- Frames a viewing window in a steel welding screen, and takes the screws that hold the dark pane on the screen's other face.
- Datum: the window's centre. The screen is a 1.5 mm sheet with an opening of 320 x 230 mm.
- Six M4 x 12 screws come from the far side, through a 2 mm retaining frame, a 3 mm pane and the sheet. They stand at x = 0 and ±150 mm, y = ±129 mm.
- Free view of at least 280 x 200 mm, also for someone who looks in at an angle.
- It may stand up to 20 mm off the sheet.
- No light may pass at the screws. The sheet's cut edge should be hidden.
- Spatter and arc light; no load but the screws' pull.
- 180 a year.

The screws need threads, and 1.5 mm sheet gives barely two turns, so the bezel is a solid frame of 12 mm aluminium. Of each 12 mm screw, 6.5 mm goes through retainer, pane and sheet, and 5.5 mm is left in the thread. The holes are tapped 7 mm deep from behind and stay blind, so no light comes through.

Outside it measures 362 x 272 mm. The opening is 310 x 220 mm, which covers the sheet's edge by 5 mm all round.

A square edge 12 mm deep would cut off a slanting view. A bevel 17 mm wide at 30° takes away 9.8 mm of it and leaves a 2.2 mm lip. Round the outside a flat rim of 9 mm remains. The laser cuts the frame, the router cuts the bevel, and it is powder coated black with its threads masked.

CAD program (build123d, mm):

```python
"""Window bezel."""

import math
from build123d import *

WINDOW = (362, 272)
WINDOW_ROUND = 16
BEZEL_THICK = 12
BEZEL_RIM = 9
BEZEL_BEVEL = 17
BEZEL_SLOPE = 30
WINDOW_CLEAR = [s - 2 * (BEZEL_RIM + BEZEL_BEVEL) for s in WINDOW]
WINDOW_SCREWS = [(x, y) for x in (-150, 0, 150) for y in (-129, 129)]
CUT = Mode.SUBTRACT
ON = (Align.CENTER, Align.CENTER, Align.MIN)


def span(size, middle=0):
    return middle - size / 2, middle + size / 2


def rounds(spots, d, z, plane=Plane.XY, mode=Mode.ADD):
    """Cylinders square to a plane, between two heights above it."""
    with Locations(*[plane.location * Pos(x, y, min(z)) for x, y in spots]):
        Cylinder(d / 2, abs(z[1] - z[0]), align=ON, mode=mode)


def holes(spots, d, z, plane=Plane.XY):
    rounds(spots, d, z, plane, CUT)


def slab(x, y, z, radius, plane=Plane.XY, mode=Mode.ADD):
    """A plate or window with round corners."""
    with BuildSketch(plane.offset(min(z))) as shape:
        with Locations((sum(x) / 2, sum(y) / 2)):
            RectangleRounded(x[1] - x[0], y[1] - y[0], radius)
    extrude(shape.sketch, abs(z[1] - z[0]), mode=mode)


def plate(size, radius):
    slab(span(size[0]), span(size[1]), (0, size[2]), radius)


BEZEL_DROP, BEZEL_CORNER = BEZEL_BEVEL * math.tan(math.radians(BEZEL_SLOPE)), 5

with BuildPart() as bezel:
    plate((*WINDOW, BEZEL_THICK), WINDOW_ROUND)
    slab(span(WINDOW_CLEAR[0]), span(WINDOW_CLEAR[1]), (0, BEZEL_THICK), BEZEL_CORNER, mode=CUT)
    for z, grown in ((BEZEL_THICK - BEZEL_DROP, 0), (BEZEL_THICK, BEZEL_BEVEL)):
        with BuildSketch(Plane.XY.offset(z)):
            RectangleRounded(WINDOW_CLEAR[0] + 2 * grown, WINDOW_CLEAR[1] + 2 * grown, BEZEL_CORNER + grown)
    loft(ruled=True, mode=CUT)
    holes(WINDOW_SCREWS, 4, (0, 7))

result = bezel.part
```
